- Job: close the top of a small hinge box and press on the two gears inside, so that friction holds a folding frame.
- Datum: midway between the gear axes, on the gears' top faces.
- Gears at 3.8 mm left and right. They carry load only outside a 5 mm circle, and stand 0.1 mm above the box.
- The box is 17.4 mm wide, spreading to 22.8 mm at the bar, with a wavy front edge 4.5 mm ahead of the axes in the middle and 5.2 mm at the crests. The bar behind it runs from 2.7 to 5.2 mm behind the axes.
- An M2 screw on each axis presses through a disc spring, 4.75 mm outside and 2.36 mm bore, with 84 N. The spring's outer edge bears on this part.
- Fingers and pocket cloth rub over it.
- 1,000 a year are needed.

A flat plate is enough, because load and support nearly coincide: the spring presses at 2.4 mm radius and the gear carries from 2.5 mm outwards. Sheet brass, C260, 0.6 mm thick, therefore hardly bends.

The plan follows the box's wavy front and its 17.4 mm sides, then flares to 19.5 mm and runs back over the full thickness of the bar, hiding most of the joint between box and bar. It touches neither, since the gears hold it 0.1 mm clear; all the spring load goes into friction.

The two holes are 2.2 mm, free on an M2 screw and smaller than the spring's bore, so the spring has an unbroken seat. Such an outline would suit a press tool, but 1,000 a year do not pay for one. It is laser-cut, drilled, rounded 0.3 mm along the top edge for cloth and fingers, then tumbled and darkened.

CAD program (CadQuery, mm):

```python
"""Cover."""

import math

import cadquery as cq

PLATE = 2.5
SETBACK = 2.7  # from the gear axes to the bar's inner face
BLOCK_W, COVER_W = 17.4, 19.5
WAIST, WAVE_R, WAVE_ANGLE, CORNER_R = 4.5, 5, 22, 3.5
COVER_T, COVER_HOLE, COVER_ROUND = 0.6, 2.2, 0.3
MODULE = 0.4
TEETH = 19
PIVOT_X = MODULE * TEETH / 2
PIVOTS = [(PIVOT_X, 0), (-PIVOT_X, 0)]


def wavy_outline(width, heel):
    """The cover's plan, which spreads to width at the bar and reaches over it by heel."""
    angle = math.radians(WAVE_ANGLE)
    run, rise = WAVE_R * math.sin(angle), WAVE_R * (1 - math.cos(angle))
    middle = (WAVE_R * math.sin(angle / 2), WAIST + WAVE_R * (1 - math.cos(angle / 2)))
    front = WAIST + 2 * rise
    return (
        cq.Workplane("XY")
        .moveTo(0, WAIST)
        .threePointArc(middle, (run, WAIST + rise))  # dip
        .tangentArcPoint((2 * run, front), relative=False)  # crest
        .lineTo(BLOCK_W / 2 - CORNER_R, front)
        .tangentArcPoint((BLOCK_W / 2, front - CORNER_R), relative=False)  # corner
        .lineTo(BLOCK_W / 2, 0)
        .tangentArcPoint((width / 2, -SETBACK), relative=False)  # flare
        .lineTo(width / 2, -SETBACK - heel)
        .lineTo(0, -SETBACK - heel)
        .mirrorY()
    )


cover = (
    wavy_outline(COVER_W, PLATE)
    .extrude(COVER_T)
    .faces(">Z")
    .edges()
    .fillet(COVER_ROUND)
    .faces(">Z")
    .workplane(origin=(0, 0, 0))
    .pushPoints(PIVOTS)
    .hole(COVER_HOLE)
)

result = cover
```
